A round lid closes the top of a drone's body over its battery. Heights are from the body's rim.

- The rim is 254 mm across, and the body below it follows a sphere of 170 mm radius. Leave a 1 mm seam.
- A satellite receiver, 60 mm across and 45 mm high, stands on the battery, whose top is level with the rim. It must hear through the lid.
- A separate stiff ring, 2.5 mm thick, is glued inside with its underside at 4 mm. It takes the seal's push and the hinge's screws.
- The hinge is 24 mm wide, at the front; its pin lies at 2 mm, 127 mm from the centre.
- At the rear, a catch plate is riveted on with two 2.4 mm rivets, 9 mm apart, about 10 mm above the rim.
- Rain, sun and handling. 400 a year, as light as possible.

The receiver excludes metal and carbon. With a separate ring taking the seal's push and the hinge, the lid can be a thin skin, so I thermoform it in polycarbonate and paint it. At 400 a year one simple mould is enough.

Carrying on the body's 170 mm sphere makes the lid flush at the seam and 56 mm high. Over the edge of a 60 mm receiver that still leaves about 53 mm, against the 45 needed. A dome is also stiff for its thickness.

The cap has 1.2 times the area of the disc it is drawn from, so 1.5 mm sheet thins to 1.25 mm on average. I count on 1.15 mm.

Trimming leaves a flat edge 252 mm across. A notch 25 mm wide and 3.3 mm high lets the hinge's knuckle through in front, and two 2.5 mm holes at the rear take the catch plate's rivets.

The model, in build123d:

```python
"""Lid. z = 0 lies 41 mm below the body's rim; the front is towards -y."""

import math
from build123d import *

DOME_R, DOME_TOP = 170, 98
DOME_Z = DOME_TOP - DOME_R  # centre of the dome
LEDGE_Z, SEAM = 41, 1
LID_WALL = 1.15
LID_Z = LEDGE_Z + SEAM
HINGE_Y = -127
HINGE_L = 24
HINGE_LEAF = 13
HINGE_T = 2
HINGE_Z = LEDGE_Z + HINGE_T
HINGE_GAP = HINGE_L + 1
RING_Z = HINGE_Z + HINGE_T
NOTCH_H = RING_Z - LID_Z + 0.3
KEEPER_ANGLE = 43.5
KEEPER_RIVET_Y = 4.5
RIVET_HOLE = 2.5


def sin(degrees):
    return math.sin(math.radians(degrees))


def cos(degrees):
    return math.cos(math.radians(degrees))


def dome_seat(angle):
    """The plane that touches the dome on its rear meridian; its x points up the slope."""
    normal = Vector(0, sin(angle), cos(angle))
    return Plane(Vector(0, 0, DOME_Z) + normal * DOME_R, x_dir=(0, -cos(angle), sin(angle)), z_dir=normal)


SIDES = (-1, 1)
KEEPER_SEAT = dome_seat(KEEPER_ANGLE)
KEEPER_RIVETS = [KEEPER_SEAT.location * Pos(0, i * KEEPER_RIVET_Y, 0) for i in SIDES]

with BuildPart() as lid:
    with BuildSketch(Plane.XZ):
        with Locations((0, DOME_Z)):
            Circle(DOME_R)
            Circle(DOME_R - LID_WALL, mode=Mode.SUBTRACT)
        with Locations((0, LID_Z)):
            Rectangle(DOME_R, DOME_R, align=Align.MIN, mode=Mode.INTERSECT)
    revolve(axis=Axis.Z)
    with BuildSketch(Plane.XY.offset(LID_Z)):  # notch for the hinge
        with Locations((0, HINGE_Y)):
            Rectangle(HINGE_GAP, 2 * HINGE_LEAF)
    extrude(amount=NOTCH_H, mode=Mode.SUBTRACT)
    with Locations(*KEEPER_RIVETS):
        Cylinder(RIVET_HOLE / 2, 4 * LID_WALL, mode=Mode.SUBTRACT)

result = lid.part
```
